Please design the side wall that closes a quadcopter's body between its floor and its roof, which are 20 mm apart. One part should serve left and right: 4,000 a year.

Measure from the body's centre, y aft. Floor and roof each have holes for 2 mm thread-forming screws at x 21.5, y ±22.5 and ±52.5. The screws reach in 4.7 mm from below and 6.5 mm from above. A micro USB socket looks out at y 8, its axis 9.9 mm above the floor; its plug is 10.6 x 8.5 mm. Three 1.6 mm motor wires, stacked 5.2 mm high at mid-height, run along the inside past the rear screws. When an arm is folded, a round lug on its motor mount comes to rest on the outside at x 23.8, y -7. The speed controllers inside need air. Expect grass, knocks and crashes.

At 4,000 a year a mould pays, and PA6 takes knocks without cracking. The wall is 1.6 mm thick and 110 mm long, with its outer face at x = 24.

Screws go into four bosses standing on the inside. The end ones are 5 mm across and also round the wall off. Their cored holes take the thread directly. The last boss has a 6.4 mm gate through it, so that the motor wires run straight on. Its screw holes are 7.2 mm deep from each edge and end just inside that gate.

A 12.5 x 10 mm window at mid-height leaves at least 0.65 mm round the USB plug, which sits 0.1 mm lower. Twelve 4 mm vents let air through. A panel sunk by 0.2 mm gives the folded lug its seat at x = 23.8.

Everything is symmetric about mid-height, so the right wall is the left one turned upside down.

CAD program (CadQuery, mm):

```python
"""Side wall. Lies on its outer face: x aft, z inward; the right wall is the left one upside down."""

from math import radians, tan
import cadquery as cq

GAP = 20  # between power board and upper plate
PILOT = 1.6  # for 2 mm thread-forming screws
DRAFT = 0.6
WALL_X, WALL, WALL_L = 24, 1.6, 110
WALL_SCREW_X, WALL_SCREWS_Y, BOSS_D = 21.5, (-52.5, -22.5, 22.5, 52.5), 4.6
WALL_VENT_D, WALL_VENTS_Y, WALL_VENT_ROWS = 4, (30, 37.5, 45), 7.6
WALL_PANEL, WALL_RECESS, WALL_SEAM_Y, WALL_SEAM = (42, 13, 1), 0.2, 49.5, 0.8
WALL_PILOT = 7.2
WIRE_GATE = 6.4  # through the last boss, for the rear phases
USB_Y, USB_WINDOW = 8, (12.5, 10, 1.5)  # on the socket's axis, for a standard micro USB plug of 10.6 x 8.5
SIDES = (1, -1)  # aft end, front end


def both(points):
    """The points aft of the middle, and their mirror images ahead of it."""
    return [(side * x, y) for x, y in points for side in SIDES]


def rounded(length, width, radius, height):
    """A block with rounded upright edges, from z = 0 up."""
    return cq.Workplane().box(length, width, height, centered=(True, True, False)).edges("|Z").fillet(radius)


def pilot(depth, origin, direction):
    """A cored hole for a thread-forming screw."""
    return cq.Solid.makeCone(PILOT / 2 + 0.05, PILOT / 2 + 0.05 - depth * tan(radians(DRAFT)), depth, cq.Vector(*origin), cq.Vector(*direction))


def wire_gate():
    """The room through the last boss."""
    return (
        cq.Workplane("XY", origin=(WALL_SCREWS_Y[-1], 0, WALL))
        .rect(2 * BOSS_D, WIRE_GATE)
        .extrude(BOSS_D, taper=-DRAFT)
    )


def wall_pilots(side):
    """From one long edge to the middle, but for the last, which ends just inside the wire gate."""
    return [
        pilot(WALL_PILOT if y == WALL_SCREWS_Y[-1] else GAP / 2, (y, side * GAP / 2, WALL_X - WALL_SCREW_X), (0, -side, 0))
        for y in WALL_SCREWS_Y
    ]


inset = WALL_X - WALL_SCREW_X

bosses = cq.Workplane("XZ")
for y in WALL_SCREWS_Y[1:3]:
    bosses = (
        bosses.moveTo(y - BOSS_D / 2 - 0.05, WALL / 2)
        .lineTo(y + BOSS_D / 2 + 0.05, WALL / 2)
        .lineTo(y + BOSS_D / 2, inset)
        .threePointArc((y, inset + BOSS_D / 2), (y - BOSS_D / 2, inset))
        .close()
    )
for side in SIDES:
    # the end bosses round the wall off
    bosses = (
        bosses.moveTo(side * (WALL_L / 2 - 2 * inset - 0.1), 0)
        .lineTo(side * (WALL_L / 2 - inset), 0)
        .threePointArc((side * WALL_L / 2, inset), (side * (WALL_L / 2 - 2 * inset), inset))
        .close()
    )
bosses = bosses.extrude(GAP / 2, both=True)

wall = (
    cq.Workplane()
    .box(WALL_L - 3 * inset, GAP, WALL, centered=(True, True, False))
    .union(bosses)
    .cut(wire_gate())
)
for hole in wall_pilots(1) + wall_pilots(-1):
    wall = wall.cut(hole)

vents = (
    cq.Workplane()
    .pushPoints(both([(y, row * WALL_VENT_ROWS / 2) for y in WALL_VENTS_Y for row in (-1, 1)]))
    .circle(WALL_VENT_D / 2)
    .extrude(WALL)
)
seams = cq.Workplane().pushPoints(both([(WALL_SEAM_Y, 0)])).rect(WALL_SEAM, GAP).extrude(WALL_RECESS)

result = (
    wall.cut(vents)
    .cut(rounded(*WALL_PANEL, WALL_RECESS))
    .cut(seams)
    .cut(rounded(*USB_WINDOW, WALL).translate((USB_Y, 0, 0)))
)
```
